An aluminium tube, 18.6 mm across, comes up through a 20.5 mm hole in a circuit board and turns there at up to 30 rpm, back and forth. It carries a magnet ring that a chip on the board reads, so the tube must not wander sideways. Please design what steadies it.

Datum is the board's top face. The board is 1.6 thick; the magnet ring turns from 1.5 above the datum, and a motor axle turns at 3,030 rpm from 3.35 below it. The routed hole may sit 0.1 mm off the tube's true axis, and neither tube nor board may be strained by that. Tracks lie close to the hole. There is no oil, and side load is under a few newtons. 12,000 a year, 0 to 50 °C.

The hole can't be trusted to be central, so the bush takes its place from the tube. It slides over the tube with 0.1 mm of play (bore 18.7) and sits in the hole with 0.3 mm of gap on the diameter. Epoxy fills that gap once the board is fixed, so an offset of up to 0.15 mm strains nothing.

Phenolic laminate suits a dry, slow bearing: at 30 rpm the surface moves at π × 18.6 × 0.5 = 29 mm/s. It also insulates, next to the tracks, and epoxy bonds to it.

The body is 20.2 outside, which leaves a wall of 0.75. A flange 22 across and 1 thick rests on the board and sets the height, with 0.5 left below the magnet ring. The foot reaches 0.8 below the board and stays 0.95 clear of the axle. All of it is round, so it is turned from rod.

The model, in OpenSCAD:

```openscad
/* Large tube bush. The board's top face lies at z = 34.6; +z points up, to the magnet ring. */

$fn = 96;

BREAK = 0.3;  // broken edge
BOARD = 1.6;
TUBE_BUSH_FLANGE = 1;
TUBE_BUSH_GAP = 0.3;

tube = 19;
board_z = 33;
board_top = board_z + BOARD;
journal = tube - 0.3;
board_hole = tube + 1.5;

// Slid over the wire tube and set in epoxy once the board is on its dowels, it steadies the encoder's ring over its reader and strains neither tube nor board
module tube_bush() {
    bore_r = journal / 2;
    seat_r = (board_hole - TUBE_BUSH_GAP) / 2;
    flange_r = (board_hole + 1.5) / 2;
    foot = board_z - 0.8;
    top = board_top + TUBE_BUSH_FLANGE;

    rotate_extrude()
        polygon([
            [bore_r, foot + BREAK],
            [bore_r + BREAK, foot],
            [seat_r - BREAK, foot],
            [seat_r, foot + BREAK],
            [seat_r, board_top],
            [flange_r, board_top],
            [flange_r, top],
            [bore_r, top]
        ]);
}

tube_bush();
```
